Fifty-six knives stand on a steel drum tube of 400 mm outside diameter, each in a plane square to the drum's axis. This part holds one knife; we need 3,360 a year.

Origin at the drum's surface, under the knife's middle, height measured outward. The knife is 4 mm thick and 60 mm wide at its foot, which straddles the drum. Its edges begin at height 20, 30 mm from the middle, and run in to a 6 mm wide tip at height 60. Its single hole, for an M8 × 12 hexagon bolt, is at height 15. Knives are changed in the barn from the bolt's side only, and both edges must stay free to cut.

One jammed knife can take 1.33 kN at its tip, along the drum's turning direction. Silage juice is always present.

With access from one side only, the thread must be in the lug. I make it 8 mm thick: with the knife's 4 mm that uses the 12 mm bolt exactly, and gives one diameter of thread.

The foot is cut to the drum's 200 mm radius over the full 60 mm, so it stands by itself for welding and has a long seam. That seam goes on the side away from the knife only: a bead in front would hold the knife's foot off the lug and the drum. S235 welds without fuss, and the laser cuts the curve for nothing extra. Above 8 mm the sides slope in to a 28 mm wide top at height 30. The lug so stays behind the knife, about 9 mm inside its edge at each side at height 20 and at the top.

A jam tips the knife about one corner of its foot, and the bolt holds it with about 2.4 kN. Across the hole the lug has over 330 mm², so the pull alone gives about 7 MPa. The knife's middle lies 6 mm in front of the lug's, and 2.4 kN × 6 mm on a section modulus of 446 mm³ adds 32 MPa of bending. That makes about 40 MPa, and S235 yields at 235 MPa. Of the two, the bolt would give first.

The seam would give before either. It lies behind the lug, so the pull acts about 11.4 mm in front of its throat and opens its root. With a 4 mm throat over the full 60 mm, 2.4 kN × 11.4 mm on 160 mm³ gives 171 MPa, and the pull alone adds 10 MPa. About 180 MPa still stays below 235 MPa, but a 3 mm throat would yield, so the seam must have 4 mm right to both ends.

The model, in build123d:

```python
"""Knife lug."""

import math
from build123d import *

DRUM_D = 400
KNIFE_W = 60
KNIFE_H = 60
KNIFE_BOLT = 15
LUG_T = 8
LUG_H = 30
KNIFE_SAG = DRUM_D / 2 - math.sqrt((DRUM_D / 2) ** 2 - (KNIFE_W / 2) ** 2)


def outline(points, radius=0):
    """A polygon, anticlockwise, with its corners rounded."""
    turn = sum(a[0] * b[1] - a[1] * b[0] for a, b in zip(points, [*points[1:], points[0]]))
    with BuildSketch() as shape:
        Polygon(*(points if turn > 0 else points[::-1]), align=None)
        if radius:
            fillet(shape.vertices(), radius)
    return shape.sketch


def seated(points, saddle=True):
    """The outline of a knife or lug with its bolt's place KNIFE_BOLT above the origin; its foot straddles the drum."""
    with BuildSketch() as shape:
        add(outline([(-KNIFE_W / 2, -KNIFE_SAG), (KNIFE_W / 2, -KNIFE_SAG), *points]))
        if saddle:
            with BuildLine():
                ThreePointArc((-KNIFE_W / 2, -KNIFE_SAG), (0, 0), (KNIFE_W / 2, -KNIFE_SAG))
                Polyline((KNIFE_W / 2, -KNIFE_SAG), (0, -KNIFE_H), (-KNIFE_W / 2, -KNIFE_SAG))
            make_face(mode=Mode.SUBTRACT)
    return shape.sketch


saddle = True

with BuildPart() as part:
    extrude(seated([(KNIFE_W / 2, 8), (14, LUG_H), (-14, LUG_H), (-KNIFE_W / 2, 8)], saddle), -LUG_T)
    with Locations((0, KNIFE_BOLT)):
        Hole(4)

result = part.part
```
